- Leg on the far side of a small roller conveyor.
- Datum: the floor, and the leg's own axis.
- Below: an M8 levelling foot; the leg's lower end is at 45 mm. On one leg of the two, a 10 mm plate is clamped between leg and foot.
- Above: a sheet-metal sleeve, open toward the near leg and 50.6 mm wide inside, starts at 465 mm. Its M6 clamping screws are at 540 and 585 mm. The conveyor's frame starts at 738 mm.
- A cross brace to the near leg butts against it at 370 mm. A lengthwise rail to the next leg butts at 225 mm, square to the brace. Both have an M8 thread in the middle of their ends.
- An angle bracket is also clamped under the brace and, on one leg of the two, above the rail, with M6 screws.
- Load: about 700 N downward, plus bumps from people and trucks.
- 200 a year.

Most of what this leg does is hold other things, so I use 50 x 50 mm slotted aluminium profile. It fits the 50.6 mm sleeve, and its slots take the M6 clamps and brackets at any height without drilling. The load hardly matters: 700 N on roughly 1,300 mm² is about 0.5 MPa.

It is sawn to 575 mm and ends at 620 mm. That puts 155 mm of it in the sleeve, past both clamping screws, and leaves 118 mm under the frame. The frame can be set only 88 mm lower, though: there the sleeve's back meets the 13 mm head of the brace's M8 screw, whose top edge is at 376.5 mm.

Only three holes are machined. The core at the lower end is tapped M8, 30 mm deep, for the foot. Two 9 mm holes go right through, at 370 and 225 mm above the floor and square to each other. Long M8 screws pass through them into the ends of brace and rail and pull the joints tight.

CAD program (CadQuery, mm):

```python
"""Far leg."""

import cadquery as cq

G_1_8, G_1_2 = 9.728, 20.955  # ISO 228 pipe threads
TAP_DRILL = {3: 2.5, 4: 3.3, 5: 4.2, 6: 5, 8: 6.8, 10: 8.5, 12: 10.2, 20: 18.5, G_1_8: 8.8, G_1_2: 19}
CLEAR = {3: 3.4, 4: 4.5, 5: 5.5, 6: 6.6, 8: 9, 10: 11, 12: 13.5}
PROFILE = 50
LEG_Z = (45, 620)
BRACE_Z = 370
STRINGER_Z = 225


def profile(z0, z1):
    """50 x 50 slotted profile, with an M8 core."""
    half = PROFILE / 2
    base = cq.Workplane("XY", origin=(0, 0, z0))
    body = (
        base.rect(PROFILE, PROFILE)
        .extrude(z1 - z0)
        .edges("|Z")
        .fillet(3)
        .faces(">Z")
        .workplane(origin=(0, 0, z1))
        .rarray(PROFILE - 14, PROFILE - 14, 2, 2)
        .rect(8, 8)
        .cutThruAll()
        .faces(">Z")
        .workplane(origin=(0, 0, z1))
        .hole(TAP_DRILL[8])
    )
    slot = (
        base.polyline([
            (half, 4.1), (half - 4, 4.1), (half - 4, 10), (half - 9, 10), (half - 15, 4.5),
            (half - 15, -4.5), (half - 9, -10), (half - 4, -10), (half - 4, -4.1), (half, -4.1),
        ])
        .close()
        .extrude(z1 - z0)
    )
    for angle in (0, 90, 180, 270):
        body = body.cut(slot.rotate((0, 0, 0), (0, 0, 1), angle))
    return body


stringer = True

part = profile(*LEG_Z).faces("<Z").workplane(origin=(0, 0, LEG_Z[0])).hole(8, 30)
part = part.cut(
    cq.Workplane("XZ", origin=(0, 0, BRACE_Z)).circle(CLEAR[8] / 2).extrude(PROFILE / 2 + 1, both=True)
)
if stringer:
    part = part.cut(
        cq.Workplane("YZ", origin=(0, 0, STRINGER_Z)).circle(CLEAR[8] / 2).extrude(PROFILE / 2 + 1, both=True)
    )

result = part
```
